A spraying drone's tank is emptied through its side wall, close to the bottom, and this part makes the connection. The wall is 3 mm HDPE with a 17 mm hole, whose centre lies 17 mm above the tank's inner floor. A bought elbow for a 12 mm hose screws in from outside; it has a G1/4 stud 7 mm long and a 17 mm hexagon. The joint to the tank must be tight for good, without a nut inside, since nobody can reach there. A pump sucks on the hose, and we want as little liquid left behind as possible. Pressure is only 0.05 bar, but the hose gets pulled about, and the liquid is pesticide. Quantity: 3,000 a year.

With no access inside, welding is the tight joint, and that fixes the material: HDPE like the tank. A 24 mm flange, 2.5 mm thick, gives the weld its area, and a 17 mm pilot centres the part in the hole.

Outside, a 19 mm port stands 8 mm high. It is tapped G1/4 to 7.5 mm, so the 7 mm stud seats before it bottoms.

A plain bore would face sideways, with its lower edge 11 mm above the floor. I carry the pilot on as a closed snout, 13 mm past the inner wall, with an 8 x 8.5 mm mouth in its underside. It draws from less than 10 mm above the floor, and from below, so air comes in later. The boss must be welded with that mouth facing down.

It is injection moulded, with a slide for the mouth, and tapped afterwards.

CAD program (CadQuery, mm):

```python
"""Outlet boss. Welded into the foot of the sump, whose outside is z = 0. Its snout opens toward the floor, at -y"""

import math
import cadquery as cq

RIB_DRAFT = 0.6
G14 = (13.16, 1.337)
BOSS_PILOT = 17
BOSS_H = 8
BOSS_SNOUT = 16
PORT_D, PORT_CORE, PORT_TAP = 19, 11.7, 7.5


def peg(d, start, way, length, draft=0):
    """A round from start along way; with draft it narrows as it goes."""
    end_radius = d / 2 - length * math.tan(math.radians(draft))
    return cq.Workplane(obj=cq.Solid.makeCone(d / 2, end_radius, length, cq.Vector(*start), cq.Vector(*way)))


def boss_cores():
    """The bore of the outlet boss and the mouth of its snout."""
    bore = peg(PORT_CORE, (0, 0, BOSS_H), (0, 0, -1), BOSS_H + BOSS_SNOUT - 2.5, RIB_DRAFT)
    mouth = (
        cq.Workplane("XZ", origin=(0, 0, -8.5))
        .placeSketch(cq.Sketch().rect(8, 8.5).vertices().fillet(1))
        .extrude(BOSS_PILOT / 2, taper=-2)
    )
    return bore, mouth


r, pilot, tip = PORT_D / 2, BOSS_PILOT / 2, -BOSS_SNOUT
boss = (
    cq.Workplane("XZ")
    .polyline([(0, tip), (pilot - 1.2, tip), (pilot - 0.2, tip + 1), (pilot, 0), (12, 0), (12, 2.5), (r, 3), (r - 0.1, BOSS_H), (0, BOSS_H)])
    .close()
    .revolve(360, (0, 0, 0), (0, 1, 0))
)
for core in boss_cores():
    boss = boss.cut(core)

port = cq.Workplane("XY", origin=(0, 0, BOSS_H - PORT_TAP)).circle(G14[0] / 2).extrude(PORT_TAP + 1)

result = boss.cut(port)
```
